Inside a painting robot's wrist, a short shaft takes the tool's twist from a belt pulley outside to a mitre gear at the centre. Positions are along its axis from the wrist centre, in mm.
- Mitre gear: 8 bore, from 12.5 to 30, key 2 × 2 × 12, M3 end screw; teeth centred near 12.8.
- Two ball bearings, 12 × 24 × 6, at 32 to 38 and 60 to 66. A sleeve under a lip seal lies between their inner rings.
- Spacer from 66 to 71.5, then a pulley, 12 bore, to 89.5, key 4 × 4 × 12, M4 end screw.
- 1 N m at peak, reversing, up to 4300 rpm.
- Gear end in grease, pulley end dry.
- 400 a year.

Everything on this shaft must be placed by one shoulder, or tolerances would add up at the gear mesh. So it has a single collar, 15.5 mm across and 2 mm wide, from 30 to 32. The gear sits against one side, and the first bearing against the other.

Only that bearing is a tight fit, on a 12.01 mm journal. Beyond it the shaft is 11.98 mm, so sleeve, second bearing, spacer and pulley slide on from the long end, and the M4 screw clamps the row. Both ends stop 0.5 mm short of their hubs, so that the screws clamp the hubs.

At 1 N m the gear's teeth push with about 78 N. At the collar, 17.2 mm away, the 8 mm seat sees 32 × 1340 / (π × 8³) = 27 MPa in bending, and perhaps double at the keyseat. Plain C45 is ample, without hardening, since the seal runs on the sleeve. The shaft is turned, with its long end on the tailstock; the keyseats are milled.

The part in build123d (millimetres):

```python
"""Cross shaft."""

import math
from typing import NamedTuple
from build123d import *

TIGHT = 0.02
PITCH = {3: 0.5, 4: 0.7, 5: 0.8, 6: 1, 8: 1.25, 10: 1.5, 12: 1.75, 16: 2}
CENTRE = ((0, 0),)
Z = (0, 0, 1)


class Thread(NamedTuple):
    name: str
    d: float
    pitch: float


def coarse(d):
    return Thread(f"M{d}", d, PITCH[d])


def polar(r, *angles):
    return [(r * math.cos(math.radians(a)), r * math.sin(math.radians(a))) for a in angles]


class Hub(NamedTuple):
    """A pulley or gear on a key after DIN 6885, held against a shoulder by a screw and washer in the shaft's end."""
    teeth: int
    bore: float
    length: float
    key: float
    key_depth: float
    screw: int
    washer: tuple  # bore, outside, thickness


DRIVEN = Hub(30, 12, 18, 4, 1.8, 4, (4.3, 16, 1.5))
BEVEL = Hub(20, 8, 17.5, 2, 1, 3, (3.2, 12, 1))
TRUNNION_IN = 32
CROSS_BEARING = (12, 24, 6)
BEVEL_BACK = 30
PULLEY_END, KEY_L, HUB_PROUD = 89.5, 12, 0.5  # a hub stands so far over its shaft's end, so that the screw clamps it


def arcs(circles, inset=0.0):
    """Start, middle and end of each arc of an outline, and its radius."""
    rings = [(x, y, r - inset) for x, y, r in circles]
    ways = [math.atan2(b[1] - a[1], b[0] - a[0]) - math.acos((a[2] - b[2]) / math.dist(a[:2], b[:2])) for a, b in zip(rings, rings[1:] + rings)]
    out = []
    for (x, y, r), start, end in zip(rings, ways[-1:] + ways, ways):
        sweep = (end - start) % math.tau if r > 0 else -((start - end) % math.tau)
        out.append((*((x + r * math.cos(t), y + r * math.sin(t)) for t in (start, start + sweep / 2, start + sweep)), r))
    return out


def outline(circles, inset=0.0, z=0.0, on=Plane.XY):
    if len(circles) == 1:
        x, y, r = circles[0]
        return on * Pos(x, y, z) * Wire.make_circle(r - inset)
    bends = arcs(circles, inset)
    edges = [e for a, b in zip(bends, bends[1:] + bends) for e in (Edge.make_three_point_arc(*a[:3]), Edge.make_line(a[2], b[0]))]
    return on * Pos(0, 0, z) * Wire(edges)


def prism(circles, z0, z1, on=Plane.XY, inset=0.0, draft=0.0):
    """An outline drawn from z0 to z1, narrowing by the draft on its way."""
    if draft:
        lean = abs(z1 - z0) * math.tan(math.radians(draft))
        return Solid.make_loft([outline(circles, inset, z0, on), outline(circles, inset + lean, z1, on)], ruled=True)
    return Solid.extrude(Face(outline(circles, inset, z0, on)), on.z_dir * (z1 - z0))


def turned(profile, on=Plane.XY):
    """A body of revolution about z through the points (r, z)."""
    return on * Solid.revolve(Face(Wire.make_polygon([(r, 0, z) for r, z in profile])), 360, Axis.Z)


def back_of(plane, by=0.0):
    """The plane that looks the other way, so far behind this one."""
    return Plane(plane.origin - plane.z_dir * by, x_dir=plane.x_dir, z_dir=-plane.z_dir)


class Drilled(NamedTuple):
    d: float
    top: float
    floor: float
    at: tuple = CENTRE
    reamed: bool = False

    @property
    def point(self):
        return self.d / 2 * math.tan(math.radians(20))

    def solids(self):
        return [Pos(*p) * turned([(0, self.floor - self.point), (self.d / 2, self.floor), (self.d / 2, self.top), (0, self.top)]) for p in self.at]


class Tapped(NamedTuple):
    d: float
    top: float
    floor: float
    at: tuple = CENTRE
    further: float = 0  # the core hole goes on so far, as a passage
    special: Thread = None  # if it isn't the coarse thread of that diameter

    @property
    def thread(self):
        return self.special or coarse(self.d)

    @property
    def pitch(self):
        return self.thread.pitch

    @property
    def core(self):
        return Drilled(round(self.d - self.pitch + 0.001, 1), self.top, self.floor - max(2 * self.pitch, self.further), self.at)

    def solids(self):
        r, core = self.d / 2, self.core
        profile = [(0, core.floor - core.point), (core.d / 2, core.floor), (core.d / 2, self.floor), (r, self.floor), (r, self.top), (0, self.top)]
        return [Pos(*p) * turned(profile) for p in self.at]


class Keyseat(NamedTuple):
    """A slot as wide as its cutter."""
    shape: list
    top: float
    floor: float

    def solids(self):
        return [prism(self.shape, self.floor, self.top)]


def machine(sides):
    """Cuts the features of each side out of the part that is being built."""
    for plane, features in sides.values():
        for feature in features:
            add([plane * s for s in feature.solids()], mode=Mode.SUBTRACT, clean=False)


def radial(z, turn=0, on=Plane.XY):
    """A side that looks away from an axis: its z is the distance from the axis."""
    return Plane(on.location * Plane((0, 0, z), x_dir=Z, z_dir=(*polar(1, turn)[0], 0)).location)


class Lathe(NamedTuple):
    """Outer and inner line of a turned piece, as (radius, z) with z rising."""
    outer: list
    inner: list = ()

    def solid(self):
        inner = list(self.inner) or [(0, self.outer[0][1]), (0, self.outer[-1][1])]
        return turned(self.outer + inner[::-1])


def stepped(steps, end, lead=0.5, inside=False):
    """A line of steps (diameter, from z), with a chamfer at both ends."""
    lead, line = -lead if inside else lead, []
    for (d, z0), z1 in zip(steps, [z for _, z in steps[1:]] + [end]):
        line += [(d / 2, z0), (d / 2, z1)]
    (r0, z0), (r1, z1) = line[0], line[-1]
    return [(r0 - lead, z0), (r0, z0 + abs(lead)), *line[1:-1], (r1, z1 - abs(lead)), (r1 - lead, z1)]


def key_shape(hub, z):
    return [(z + way * (KEY_L - hub.key) / 2, 0, hub.key / 2) for way in (-1, 1)]


def key_floor(hub):
    return hub.bore / 2 - round(0.62 * hub.key, 1)


CROSS_IN = TRUNNION_IN + CROSS_BEARING[2]
PULLEY_SEAT = PULLEY_END - DRIVEN.length
BEVEL_TOE = BEVEL_BACK - BEVEL.length
CROSS_KEYS = [(BEVEL, BEVEL_BACK - 8), (DRIVEN, PULLEY_SEAT + 8)]
CROSS_JOURNAL = stepped([(BEVEL.bore - 0.02, BEVEL_TOE + HUB_PROUD), (15.5, BEVEL_BACK), (CROSS_BEARING[0] + TIGHT / 2, TRUNNION_IN)], CROSS_IN + 0.5)[:-1]
CROSS_SHAFT = Lathe(CROSS_JOURNAL + stepped([(CROSS_BEARING[0] - 0.02, CROSS_IN + 2)], PULLEY_END - HUB_PROUD)[1:])
CROSS_SHAFT_SIDES = {"keyseats": (radial(0), [Keyseat(key_shape(hub, z), hub.bore / 2, key_floor(hub)) for hub, z in CROSS_KEYS]),
                     "gear end": (back_of(Plane.XY, -BEVEL_TOE - HUB_PROUD), [Tapped(BEVEL.screw, 0, -2.5 * BEVEL.screw)]),
                     "pulley end": (Plane.XY.offset(PULLEY_END - HUB_PROUD), [Tapped(DRIVEN.screw, 0, -2.5 * DRIVEN.screw)])}
lathe = CROSS_SHAFT
sides = CROSS_SHAFT_SIDES

with BuildPart() as part:
    add(lathe.solid())
    machine(sides or {})

result = part.part
```
